A robot vacuum drives, steers and climbs door sills on two wheels. Design the tread that goes on each hub.

- Hub: ABS, 18 mm wide, 60 mm across at its inboard face and drafted by 0.6° to 59.6 mm at the other. Its axle stands 34 mm above the floor when the robot is level.
- Wheel arch: inside radius 35.3 mm round the axle. Between the walls beside the wheel there are 20 mm.
- Load on the floor: 8 N from the suspension when level, 3 N with the wheel fully dropped, up to 17 N on a sill.
- Torque: 0.2 N m all day, 0.5 N m at most. The tread must not creep on the hub.
- Sills of up to 15 mm; smooth tiles, sometimes damp; low carpet.
- No marks on light floors.
- 200,000 pieces a year.

Grip and a firm hold on the hub are the two demands. A thermoplastic elastomer gives both: it is soft, and moulded straight over the ABS hub it bonds without glue. The grade must be one made to bond to ABS; the common ones for polypropylene would hardly hold. At 0.5 N m the bond carries 17 N over 34 cm², which is next to nothing.

The axle's height sets the outer radius at 34 mm, so the tread is 4 mm thick. It fills the hub's 18 mm width.

Smooth rubber would slide up a sill's edge, so I cut the tread into blocks. There are two rows of 20, each block about 7 mm long, with gaps of 3.6 mm and a depth of 1.5 mm. That leaves 2.5 mm of rubber under the gaps. One row is turned by half a pitch, so that an edge meets a block in one row when it meets a gap in the other. The rows also suit the mould: it parts between them, and each half draws its own row off sideways.

The model, in CadQuery:

```python
"""Tyre. Two rows of staggered blocks, moulded over the hub. z runs along the axle, from the hub's inboard face."""

from math import cos, radians, sin, tan
import cadquery as cq


def step(point, length, angle):
    """The place that lies a length from a point, at an angle from the first axis."""
    return (point[0] + length * cos(radians(angle)), point[1] + length * sin(radians(angle)))


def polar(r, bearing):
    """A place on the wheel's side face; bearings run from -y toward +x."""
    return step((0, 0), r, bearing - 90)


DRAFT = 0.6
TYRE_R = 34
TYRE_W = 18
TREADS = 20
HUB_R = 30


def post(d, height, draft=DRAFT):
    """A drafted round that has its diameter at z = 0."""
    return cq.Workplane(obj=cq.Solid.makeCone(d / 2, d / 2 - height * tan(radians(draft)), height))


pitch, middle = 360 / TREADS, TYRE_W / 2

# One row of blocks, with its full size at z = 0
blocks = cq.Workplane("XY")
for k in range(TREADS):
    start, end = k * pitch + 12, (k + 1) * pitch + 6
    blocks = blocks.polyline([
        polar(TYRE_R - 3, start),
        polar(TYRE_R + 2, start),
        polar(TYRE_R + 2, end),
        polar(TYRE_R - 3, end),
    ]).close()
blocks = blocks.extrude(middle, taper=DRAFT).intersect(post(2 * TYRE_R, middle))
row = post(2 * (TYRE_R - 1.5), middle).union(blocks)

# The rows stand back to back, half a pitch apart
inboard = row.mirror("XY").translate((0, 0, middle))
outboard = row.rotate((0, 0, 0), (0, 0, 1), pitch / 2).translate((0, 0, middle))

result = inboard.union(outboard).cut(post(2 * HUB_R, TYRE_W))
```
